A bench machine's cabinet houses a 150 W soldering station and needs its right wall, which also carries the cooling fan.

Measure from the cabinet's lower front right corner, y back and z up.
- The wall fits inside a 1.5 mm steel shell, to which it is welded. The shell's outside runs up to z 151, slopes back to y 97 at z 273, then runs level to y 231.5, where a lip across its full width turns down to z 257.
- It stands on a base plate, with M4 screws coming up 11 mm in from the wall's outer face, at y 25 and 205.
- A flat rear cover lies against it at y 231.5. Its M3 screws are also 11 mm in, at z 22, 132 and 242.
- An 80 mm fan, 25 deep, sits inside at y 111, z 145, with four M4 fixings on a 71.5 mm square. It must breathe through the wall, and fingers must not reach it.
- Indoor use, 300 a year.

Wall, foot and cover seat can be one piece of 1.5 mm steel, the same sheet as the shell it is welded to. It is laser-cut and gets two 18 mm flanges, one along the foot and one up the rear. The foot flange stops 6 mm short of the rear face and the rear flange starts 6 mm up, so the two bends don't meet in the corner.

The flanges have 5.4 mm holes for M4 clinch nuts and 4.2 mm holes for M3 ones, since 1.5 mm of sheet is too thin for a useful thread. Four 4 mm holes take pressed studs for the fan.

The vent is four rings of 4.5 mm slots, too narrow for a finger, held by 4 mm bridges. The two middle rings lie over the blades and open about 1,440 mm². The inner ring faces the hub and the outer one mostly the fan's frame, so they add little. The wall is powder-coated after welding.

The part in CadQuery (millimetres):

```python
"""Right side."""

import math

import cadquery as cq

CLINCH_HOLE = {3: 4.2, 4: 5.4}

SHEET = 1.5  # thickness, and inside radius of the bends
BEND, FLANGE = 2 * SHEET, 18
FLANGE_HOLE = 11  # screws from the outside of a flange's wall
CAB_D, CAB_H, KNEE, SLOPE_RUN = 233, 273, 151, 97
CAB_BACK = CAB_D - SHEET
VENT = (0, 111, 145)
VENT_RINGS, VENT_SLOT, VENT_BRIDGE = (14.5, 23.5, 32.5, 41.5), 4.5, 4
FAN_PITCH = 71.5
CAB_FEET_Y = (25, 205)
COVER_Z = (22, 132, 242)  # heights of the rear cover's screws


def flange(plane, length):
    """A bent flange towards -x, with its outer corner at the plane's origin."""
    return (
        cq.Workplane(plane)
        .moveTo(-FLANGE, 0)
        .lineTo(-BEND, 0)
        .tangentArcPoint((0, BEND), relative=False)
        .lineTo(0, 2 * BEND)
        .lineTo(-SHEET, 2 * BEND)
        .lineTo(-SHEET, BEND)
        .tangentArcPoint((-BEND, SHEET), relative=False)
        .lineTo(-FLANGE, SHEET)
        .close()
        .extrude(length)
    )


# A side wall that lies inside the shell; its outer face is x = 0
slope = math.atan2(CAB_H - KNEE, SLOPE_RUN)
wall = (
    cq.Workplane("YZ")
    .polyline([
        (SHEET, BEND),
        (CAB_BACK - BEND, BEND),
        (CAB_BACK - BEND, CAB_H - SHEET),
        (SLOPE_RUN + SHEET * math.tan(slope / 2), CAB_H - SHEET),
        (SHEET, KNEE - SHEET * math.tan((math.pi / 2 - slope) / 2)),
    ])
    .close()
    .extrude(-SHEET)
    .edges("|X and (not <Z) and (not >Y)")
    .fillet(SHEET)
)

# Foot flange and rear flange
foot = flange(
    cq.Plane((0, CAB_BACK - 2 * BEND, 0), (1, 0, 0), (0, -1, 0)),
    CAB_BACK - 2 * BEND - SHEET,
)
rear = flange(
    cq.Plane((0, CAB_BACK, CAB_H - FLANGE), (1, 0, 0), (0, 0, -1)),
    CAB_H - FLANGE - 2 * BEND,
)

foot_holes = (
    cq.Workplane("XY")
    .pushPoints([(-FLANGE_HOLE, y) for y in CAB_FEET_Y])
    .circle(CLINCH_HOLE[4] / 2)
    .extrude(SHEET)
)
rear_holes = (
    cq.Workplane("XZ", origin=(0, CAB_BACK, 0))
    .pushPoints([(-FLANGE_HOLE, z) for z in COVER_Z])
    .circle(CLINCH_HOLE[3] / 2)
    .extrude(SHEET)
)

# Vent rings with their bridges, and the fan's screw holes
vent = cq.Sketch()
for r in VENT_RINGS[::-1]:
    vent = vent.circle(r + VENT_SLOT / 2).circle(r - VENT_SLOT / 2, mode="s")
vent = (
    vent.rect(100, VENT_BRIDGE, mode="s")
    .rect(VENT_BRIDGE, 100, mode="s")
    .rarray(FAN_PITCH, FAN_PITCH, 2, 2)
    .circle(2)
    .reset()
)
vent_holes = cq.Workplane("YZ", origin=VENT).placeSketch(vent).extrude(-SHEET)

result = (
    wall.union(foot)
    .union(rear)
    .cut(foot_holes)
    .cut(rear_holes)
    .cut(vent_holes)
)
```
